We need the base that carries everything on a small indoor robot car, 2,000 a year, at low cost. Datum: the top face under the middle of the axle; x runs rearwards, y sideways.

- Two motors lie flat on top, axes along x = 0. Their cans are 12 wide and 10 high, without feet, from y = 40.7 to 54.5 each side. Open gearboxes continue to 63.5 and should overhang.
- Two M3 studs, 6 long, with 2.4 nuts below: x = 19, y = ±36.5.
- Caster stem, 12 diameter, from below: x = -77.5.
- Sensor board on two washers with 3.8 spigots, 2.5 long: x = -105, y = ±10. A tie passes through them.
- Battery on two pads, 20 along x by 9: x = -40.5, y = ±15.5.

Sensors hang down ahead of x = -118. A wheel can push up with 16 N at y = 67. Teachers want spare 3 mm holes.

Everything mounts on one flat face, so this is a sheet part. I laser cut it from 3 mm acrylic, which needs no tool. The thickness suits the studs: 3 mm of plate and a 2.4 mm nut leave 0.6 mm of thread showing.

Ears reach out to y = 56, so each can is fully supported and 7.5 mm of gearbox overhangs. The cans have no feet, so each gets four slots for two cable ties, at x = ±9.3. They are 2.2 mm wide, enough for the laser in this sheet. Only 1.5 mm remains outside the outer pair, the weakest spot in a sideways knock.

The nose ends at x = -108.5, clear of the sensors. A 43 x 20 mm window starts between the battery pads and ends at x = -5. Behind it 38 mm of plate remains, and 16 N acting 31 mm outside the studs gives 6 × 490 / (38 × 3²) = 9 MPa, low for acrylic.

The caster hole is 12.2 mm, the washer holes 4 mm and the stud holes 3.2 mm. Eighteen 3 mm holes are spare.

The part in build123d (millimetres):

```python
"""Chassis plate. Laser-cut acrylic; the top face lies at z = 0."""

from build123d import *

PLATE_T = 3
PLATE_HALF = [(-108.5, 32), (-96.5, 39), (-51.5, 38), (-20, 45.5), (-12, 56), (12, 56), (19, 45.5), (33.5, 35)]
WINDOW_X, WINDOW_L, WINDOW_W, WINDOW_CORNER = -26.5, 43, 20, 3.5
CASTER_X, CASTER_HOLE = -77.5, 12.2
STANDOFF_X, STANDOFF_Y, SCREW_HOLE = 19, 36.5, 3.2
NOSE_TIE_X, NOSE_TIE_Y, NOSE_TIE_HOLE = -105, 10, 4
SLOT_X, SLOT_YS, SLOT_L = 9.3, (47.7, 53), 3
SLOT_W = 2.2  # wide enough for the laser in 3 mm sheet
SPARE_HOLE = 3
SPARE_PAIRS = [(-103.5, 24.5), (-99, 33), (-44.5, 24), (9.5, 12), (28, 29.5)]
SPARE_SINGLES = [(-24.5, 26.5), (-26, -20.5), (26, 12), (26, -15.5), (-14.5, 29.5), (-14.5, -33), (4, 36.5), (9, -24)]
TIE_SLOTS = [(sx * SLOT_X, sy * y) for sy in (-1, 1) for sx in (-1, 1) for y in SLOT_YS]
PLATE_OUTLINE = [(x, -y) for x, y in PLATE_HALF] + PLATE_HALF[::-1]
PLATE_HOLES = {
    "spare holes": (SPARE_HOLE, [(x, s * y) for x, y in SPARE_PAIRS for s in (-1, 1)] + SPARE_SINGLES),
    "standoff holes": (SCREW_HOLE, [(STANDOFF_X, s * STANDOFF_Y) for s in (-1, 1)]),
    "nose tie holes": (NOSE_TIE_HOLE, [(NOSE_TIE_X, s * NOSE_TIE_Y) for s in (-1, 1)]),
    "caster hole": (CASTER_HOLE, [(CASTER_X, 0)])}

with BuildPart() as plate:
    with BuildSketch():
        Polygon(*PLATE_OUTLINE, align=None)
    extrude(amount=-PLATE_T)
    with BuildSketch() as window:
        with Locations((WINDOW_X, 0)):
            Rectangle(WINDOW_L, WINDOW_W)
        chamfer(window.vertices(), WINDOW_CORNER)
    extrude(amount=-PLATE_T, mode=Mode.SUBTRACT)
    with BuildSketch():
        with Locations(*TIE_SLOTS):
            Rectangle(SLOT_W, SLOT_L)
    extrude(amount=-PLATE_T, mode=Mode.SUBTRACT)
    for diameter, centres in PLATE_HOLES.values():
        with Locations(*centres):
            Hole(diameter / 2)

result = plate.part
```
